Inside a small drone, an autopilot board sits on a shelf above the power board. Design the shelf. Datum: the centre of its underside, y lengthwise.

- It stands on four hexagonal standoffs, 5.5 mm across flats, with M3 threads at x = ±15, y = ±21.5.
- On top, at the centre, comes a foam pad of 22 x 36 mm with the 36 x 36 mm autopilot, 9 g. The autopilot stays on when the shelf is unscrewed.
- At each end stands a guard arch. Its posts have inner faces at y = ±26 and span x = 15.5 to 20 on both sides. When something hits an arch in a crash, the shelf should prop it before it bends far.
- The shelf must lift out between the arches.
- Five a year, used indoors.

The autopilot weighs next to nothing, so the knock on the arches decides the outline. The shelf is 51 mm long, which leaves 0.5 mm to the posts at each end: it drops in freely, yet a post that bends meets it almost at once. It is 38 mm wide, so its end edges overlap most of each post's width, and the corners have only a 1 mm radius to keep that contact.

It is a flat plate 2 mm thick with four 3.4 mm holes. PETG from a desktop printer, laid flat and solid, does this for five a year without an outside order.

The holes lie beyond the autopilot's ends: its edge is at y = 18 and the screw heads begin at about 18.6. A driver reaches all four screws with the autopilot in place.

The part in CadQuery (millimetres):

```python
"""Deck."""

import cadquery as cq

M3_HOLE = 3.4
STACK_W, STACK_L = 30, 43  # the standoffs stand beyond the autopilot's ends, where a driver reaches the deck's screws
BOARD_W = 38
BOARD_L = 51
DECK_T, DECK_CORNER = 2, 1  # as large as the board, it props the arches against a knock

result = (
    cq.Workplane("XY")
    .box(BOARD_W, BOARD_L, DECK_T, centered=(True, True, False))
    .edges("|Z")
    .fillet(DECK_CORNER)
    .faces(">Z")
    .workplane(origin=(0, 0, DECK_T))
    .rarray(STACK_W, STACK_L, 2, 2)
    .hole(M3_HOLE)
)
```
